- The upper clamp plate over a quadcopter's four arms, and the floor for its electronics and tail.
- Datum: board stack centre, nose toward −y.
- Arms below run outward from (±15.25, ±15.25), the front pair 14° ahead of sideways, the rear pair 52° behind. M3 screws come up there and at (±25.9, −18) and (±25.8, 28.6), and must find threads here.
- M3 screws pass through to 6 mm posts at (±13, −24.5) and (±13, 29.5).
- Boards: M3 on a 20 square at the datum; M2 on 25.5 and 20 squares at (0, 51.5).
- M2.5 screws to tail posts at (±10.25, 76.8), which press down with 20 N each.
- A screw tip rises 1.5 mm above the underside at the datum.
- A guard clips over the tail's edges, 30.6 apart, from y = 66 to 81.5.
- A rear arm pries upward with about 70 N, 5.6 mm outside its outer screw.
- 600 a year.

One flat sheet can do all of this, so I route it from 2.5 mm phenolic laminate. Lobes follow each arm past its outer screw. The prying load bends a lobe by 70 × 5.6 = 392 N·mm over 11.4 mm of net width, or 33 MPa, against roughly 100 MPa for the material.

Laminate this thin holds no thread, so eight 4.2 mm holes take M3 press nuts from above. Their flanges bear on the top face, and the screws pull them tighter.

The tail is 30.6 mm wide with straight sides for the guard. If the plate carried both posts' 40 N alone, the section beside the window at y = 34 would see about 72 MPa, which still holds.

Four pointed windows take out mass. The one at the centre also clears the screw tip. The top edges are broken by 0.35 mm.

CAD program (CadQuery, mm):

```python
"""Middle plate."""

import math
import cadquery as cq

PLATE_T = 2.5
EDGE_BREAK = 0.35
M2_CLEAR, M25_CLEAR, M3_CLEAR = 2.2, 2.7, 3.2  # ISO 273, fine
STACK, MINI_STACK = 30.5, 20  # flight controller stacks, M3
VTX_PATTERNS, VTX_Y = (25.5, 20), 51.5  # video transmitters, M2
NUT_HOLE = 4.2
POST_X = 13
POST_YS = (-24.5, 29.5)
POSTS = [(side * POST_X, y) for y in POST_YS for side in (1, -1)]
FRONT_SPAN, REAR_SPAN, MOTOR_BASE, FRONT_MOTOR_Y = 210, 200, 160, -38
ROOT = {"front": (STACK / 2, -STACK / 2), "rear": (STACK / 2, STACK / 2)}
MOTOR = {"front": (FRONT_SPAN / 2, FRONT_MOTOR_Y), "rear": (REAR_SPAN / 2, FRONT_MOTOR_Y + MOTOR_BASE)}
SWEEP = {end: math.degrees(math.atan2(MOTOR[end][1] - ROOT[end][1], MOTOR[end][0] - ROOT[end][0])) for end in ROOT}
ROOT_SCREW_AT = {"front": 11, "rear": 17}
LOBE_L = {"front": 16.9, "rear": 22.6}
LOBE_TIP_HALF, LOBE_HALF, LOBE_CORNER = 4.5, 7.8, 3
WAIST_X, WAIST_Y = 22.3, {"front": -5.3, "rear": 6.5}
ROOT_EAR = {"front": [(20.5, -26.8, 3), (17, -29, 2), (10, -29, 2)], "rear": [(18.7, 33.5, 2), (10, 33.5, 2)]}  # round the standoffs' screws
WINDOW_R = 1.1
MIDDLE_NOSE = [(7, -26, 2)]
TAIL_HALF, TAIL_END_Y = 15.3, 81.5
MIDDLE_TAIL = [(16.7, 33.5, 1.1), (16.7, 42, 3), (TAIL_HALF, 46, 3), (TAIL_HALF, 79, 1.5), (13, TAIL_END_Y, 1.5)]
MIDDLE_WINDOWS = [(0, 10, 14), (34, 10, 12), (VTX_Y, 13, 20), (70.5, 8, 11)]  # y, width, length
PLUG_Y, PLUG_SCREW_PITCH = 76.8, 20.5  # Amass XT60E-M
TAIL_POSTS = [(side * PLUG_SCREW_PITCH / 2, PLUG_Y) for side in (1, -1)]


def rounded(corners, radius=0):
    """A polygon with its corners rounded, each to its own radius or else to the one given."""
    points, bends = [cq.Vector(*c[:2]) for c in corners], []
    for corner, before, at, after in zip(corners, points[-1:] + points, points, points[1:] + points[:1]):
        r = corner[2] if len(corner) > 2 else radius
        back, on = (before - at).normalized(), (after - at).normalized()
        half = math.acos(back.dot(on)) / 2
        bends.append((at + back * (r / math.tan(half)), at + (back + on).normalized() * (r / math.sin(half) - r), at + on * (r / math.tan(half))))
    outline = cq.Workplane("XY").moveTo(bends[-1][2].x, bends[-1][2].y)
    for start, middle, end in bends:
        outline = outline.lineTo(start.x, start.y)
        if (end - start).Length > 1e-6:
            outline = outline.threePointArc((middle.x, middle.y), (end.x, end.y))
    return outline.close()


def flipped(corners, x=1, y=1):
    return [(c[0] * x, c[1] * y, *c[2:]) for c in corners]


def shifted(corners, x=0, y=0):
    return [(c[0] + x, c[1] + y, *c[2:]) for c in corners]


def turned(corners, angle):
    cos, sin = math.cos(math.radians(angle)), math.sin(math.radians(angle))
    return [(c[0] * cos - c[1] * sin, c[0] * sin + c[1] * cos, *c[2:]) for c in corners]


def both_sides(half):
    return half + flipped(half, x=-1)[::-1]


def hexagon(y, width, length):
    """A lightening window, pointed fore and aft."""
    x, flank = width / 2, length / 2 - width * 0.45
    return shifted([(0, -length / 2), (x, -flank), (x, flank), (0, length / 2), (-x, flank), (-x, -flank)], y=y)


def arm_to_frame(end, corners):
    return shifted(turned(corners, SWEEP[end]), *ROOT[end])


def lobe(end):
    """The part of a clamp plate that covers an arm's root."""
    tip, back = LOBE_L[end], LOBE_L[end] - LOBE_CORNER
    return arm_to_frame(end, [(back, -LOBE_HALF, 1.5), (tip, -LOBE_TIP_HALF, 1.5), (tip, LOBE_TIP_HALF, 1.5), (back, LOBE_HALF, 1.5)])


CLAMP_SIDE = lobe("front") + [(WAIST_X, WAIST_Y[end], 2) for end in ROOT] + lobe("rear")
ROOT_SCREWS = [(side * x, y) for end in ROOT for x, y in arm_to_frame(end, [(ROOT_SCREW_AT[end], 0)]) for side in (1, -1)]
STACK_SCREWS = [(side * x, y) for x, y in ROOT.values() for side in (1, -1)]
MIDDLE_OUTLINE = both_sides(MIDDLE_NOSE + ROOT_EAR["front"][::-1] + CLAMP_SIDE + ROOT_EAR["rear"][:1] + MIDDLE_TAIL)

plate = rounded(MIDDLE_OUTLINE).extrude(PLATE_T).faces(">Z").edges().chamfer(EDGE_BREAK)

for window in MIDDLE_WINDOWS:
    plate = plate.cut(rounded(hexagon(*window), WINDOW_R).extrude(PLATE_T))

plate = (
    plate.pushPoints(ROOT_SCREWS + STACK_SCREWS)
    .circle(NUT_HOLE / 2)
    .cutThruAll()
    .pushPoints(POSTS)
    .circle(M3_CLEAR / 2)
    .cutThruAll()
    .rarray(MINI_STACK, MINI_STACK, 2, 2)
    .circle(M3_CLEAR / 2)
    .cutThruAll()
    .pushPoints(TAIL_POSTS)
    .circle(M25_CLEAR / 2)
    .cutThruAll()
)

for pitch in VTX_PATTERNS:
    corners = [(x * pitch / 2, VTX_Y + y * pitch / 2) for x in (1, -1) for y in (1, -1)]
    plate = plate.pushPoints(corners).circle(M2_CLEAR / 2).cutThruAll()

result = plate
```
